This block holds the lower bearings of a vertical lift screw and must also let us measure the screw's thrust. Datum: the column's flat mounting face, its mid-line, and the height of the bolts.

- Two M5 screws come through the face at ±33 mm; two 4 mm dowels stand out 6 mm at ±24.
- The screw's axis is 46 mm from the face. Its bearing pair is 26 mm across and 16 high, with its top at +10.3. A 42 mm ring clamps it with four M3 screws on a 17 mm radius.
- A carriage plate 34 wide passes up to 22.5 from the face, and its screw heads up to 25.5.
- An 8 mm rubber bumper, 18 long, stands at 25 from the face, 26 aside, with its top at +16.
- A cover is screwed on at 60 from the face, ±51.5 aside. A strip hangs at 69.

Thrust peaks at 300 N either way. A foil bridge with grids 16 mm apart needs 25 microstrain for 10 N. Bumper and cover must not disturb it. We need 400 a year.

The bearings need a stiff seat and a soft, predictable path to the column. I hang a round boss on two leaves, 24 long, 7 wide and 4 thick, with the screw's axis level with their middles, so both bend in an S.

At 10 N each leaf carries 5 N. At a grid, 8 mm from the middle, that is 40 N mm on 18.7 mm³: 2.1 MPa, or 30 microstrain. At 300 N the leaf's ends see 150 x 12 / 18.7 = 96 MPa before any notch effect, which suits 7075-T6.

The leaves root in two legs that straddle the carriage with an opening 38 wide and 26 deep. The bumper stands in a leg, and the cover on outriggers from the legs, so neither loads the leaves. Slits 6.5 mm wide run straight through, so outline, slits and bearing seat are milled in one set-up. The block is then turned over and relieved under the leaves.

The model, in FreeCAD:

```python
"""Fixed block. Only the screw's bearings touch what the leaves carry: the bumper stands on a root, and the cover on outriggers from the roots.

x points away from the column, whose face is at x = -8; y = 0 is the mid-line; z points up, and the bolts are at z = 103."""

import math
import FreeCAD as App
import Part
from FreeCAD import Vector

ARM_LOW = 143
PITCH = {2: 0.4, 2.5: 0.45, 3: 0.5, 4: 0.7, 5: 0.8, 6: 1, 8: 1.25}
CORE = {2: 1.6, 2.5: 2.05, 3: 2.5, 4: 3.3, 5: 4.2, 6: 5, 8: 6.8}
CLEAR = {2: 2.4, 2.5: 2.9, 3: 3.4, 4: 4.5, 5: 5.5, 6: 6.6}
SLIP = 0.02
LEAD_IN = 0.5
GLUE = 0.1
STRIP_X = 61
SPINE_X = -8
SPINE_W = 80
SCREW_X = 38
FIXED_Z = 93
FIXED_T = 20
FIXED_TOP = FIXED_Z + FIXED_T
BLOCK_BOLT, BLOCK_DOWEL, BRIDGE = 33, 24, (18, 19)  # the carriage passes through an opening: the x of its end, and its half width
CELL_BOSS, CELL_END, SLIT, LEAF = 20, STRIP_X - 2, 6.5, (24, 7, 4)  # a leaf's length, width and thickness
LEAF_Y = CELL_BOSS + SLIT + LEAF[1] / 2
FIXED_MID = FIXED_Z + FIXED_T / 2
WIDE_CORNER, NARROW_CORNER = 5.5, 3.2  # inside corners of milled pieces
THRUST = (10, 26, 8, 15.1)
THRUST_TOP = FIXED_TOP + 0.3  # the pair stands proud of its seat, so that the retainer clamps it
THRUST_Z = THRUST_TOP - 2 * THRUST[2]
RETAINER_HOLES = [(17 * math.cos(math.radians(a)), 17 * math.sin(math.radians(a))) for a in (45, 135, 225, 315)]
EAR_X, EAR_T, EAR_Y, OUTRIGGER_Y = 46, 6, 51.5, 45
CARRIAGE_H = 48
BUMPER_AT, BUMPER_D, BUMPER_L = (17, 26), 8, 18
LOW_STOP = ARM_LOW - CARRIAGE_H / 2
X = Vector(1, 0, 0)
Z = Vector(0, 0, 1)


def facing(point, way):
    """The place at a point whose z axis points this way."""
    return App.Placement(Vector(*point), App.Rotation(Z, way))


def tapped(d, depth):
    """A blind tapped hole below z = 0, drilled three pitches deeper than its thread."""
    thread = Part.makeCylinder(d / 2, depth, Vector(0, 0, -depth))
    return thread.fuse(drilled(CORE[d], depth + 3 * PITCH[d]))


def drilled(d, depth):
    """A hole below z = 0 that ends in the drill's point."""
    point = Part.makeCone(0, d / 2, 0.3 * d, Vector(0, 0, -depth - 0.3 * d))
    return Part.makeCylinder(d / 2, depth, Vector(0, 0, -depth)).fuse(point)


def seat(d, depth):
    """A bore below z = 0, with a lead-in."""
    lead_in = Part.makeCone(d / 2, d / 2 + LEAD_IN, LEAD_IN, Vector(0, 0, -LEAD_IN))
    return Part.makeCylinder(d / 2, depth - LEAD_IN, Vector(0, 0, -depth)).fuse(lead_in)


def holes(shape, points, way=Z):
    """Copies of a hole whose mouths lie at these points and look this way."""
    return [shape.transformed(facing(point, way).toMatrix()) for point in points]


def on_z(z, spots, x=0):
    return [(x + a, b, z) for a, b in spots]


def mirrored(side):
    """The corners of a whole outline, from those of its +y side, listed toward +x."""
    return [(x, -y, r) for x, y, r in side] + side[::-1]


def outline(corners):
    """A closed line of straights and arcs round counter-clockwise corners (x, y, radius)."""
    points, bends = [Vector(x, y, 0) for x, y, _ in corners], []
    for k, (_, _, r) in enumerate(corners):
        a = (points[k] - points[k - 1]).normalize()
        b = (points[(k + 1) % len(points)] - points[k]).normalize()
        turn = math.atan2(a.cross(b).z, a.dot(b))
        inward = Z.cross(a + b).normalize()
        tip = points[k]
        reach = r * math.tan(abs(turn) / 2)
        bends.append((tip - a * reach, tip + inward * math.copysign(r / math.cos(turn / 2) - r, turn), tip + b * reach))
    edges = []
    for (start, middle, end), after in zip(bends, bends[1:] + bends[:1]):
        if (end - start).Length > 1e-6:
            edges.append(Part.Arc(start, middle, end).toShape())
        if (after[0] - end).Length > 1e-6:
            edges.append(Part.LineSegment(end, after[0]).toShape())
    return Part.Wire(edges)


def prism(corners, low, high):
    """The outline drawn up from low to high."""
    body = Part.Face(outline(corners)).extrude(Z * (high - low))
    return body.translated(Z * low)


def block_bolts(x, z):
    return [(x, y, z) for y in (-BLOCK_BOLT, BLOCK_BOLT)]


def block_dowels():
    return [(SPINE_X, y, FIXED_MID) for y in (-BLOCK_DOWEL, BLOCK_DOWEL)]


def leaf_relief(side):
    """The room under a leaf, out into the slits on both sides of it."""
    long, wide = LEAF[0] / 2, LEAF[1] / 2 + SLIT - 0.5
    return Part.makeBox(2 * long, 2 * wide, FIXED_T - LEAF[2], Vector(SCREW_X - long, side * LEAF_Y - wide, FIXED_Z))


(long, wide, _), half, ear, r = LEAF, SPINE_W / 2, EAR_Y + 4.5, NARROW_CORNER
root, tip, inner, outer = SCREW_X - long / 2, SCREW_X + long / 2, LEAF_Y - wide / 2, LEAF_Y + wide / 2
boss = [(SCREW_X - CELL_BOSS, CELL_BOSS, CELL_BOSS), (tip + SLIT / 2, CELL_BOSS, r), (tip + SLIT / 2, inner, r)]
leg = [(root, inner, WIDE_CORNER), (root - inner + BRIDGE[1], BRIDGE[1], 4), (SPINE_X, BRIDGE[1], 0), (SPINE_X, half, 0), (12, half, 20)]
outrigger = [(22, OUTRIGGER_Y, 20), (EAR_X, OUTRIGGER_Y, r), (EAR_X, ear, 1), (EAR_X + EAR_T, ear, 1), (EAR_X + EAR_T, outer + SLIT, 1), (root - SLIT / 2, outer + SLIT, r)]

block = prism(mirrored([*boss, *leg, *outrigger, (root - SLIT / 2, outer, r), (CELL_END, outer, 4)]), FIXED_Z, FIXED_TOP)
block = block.cut([leaf_relief(side) for side in (-1, 1)])
block = block.cut(holes(tapped(5, 12), block_bolts(SPINE_X, FIXED_MID), -X))
block = block.cut(holes(seat(THRUST[1], FIXED_TOP - THRUST_Z), [(SCREW_X, 0, FIXED_TOP)]))
block = block.cut(Part.makeCylinder((THRUST[1] - 4) / 2, FIXED_T, Vector(SCREW_X, 0, FIXED_Z)))
block = block.cut(holes(tapped(3, 7), on_z(FIXED_TOP, RETAINER_HOLES, SCREW_X)))
block = block.cut(holes(drilled(BUMPER_D + GLUE, BUMPER_L - LOW_STOP + FIXED_TOP), on_z(FIXED_TOP, [BUMPER_AT])))
block = block.cut(holes(drilled(4 + SLIP, 8), block_dowels(), -X))
block = block.cut(holes(drilled(CLEAR[3], EAR_T), [(EAR_X + EAR_T, y, FIXED_MID) for y in (-EAR_Y, EAR_Y)], X))

result = block.removeSplitter()
Part.show(result)
```
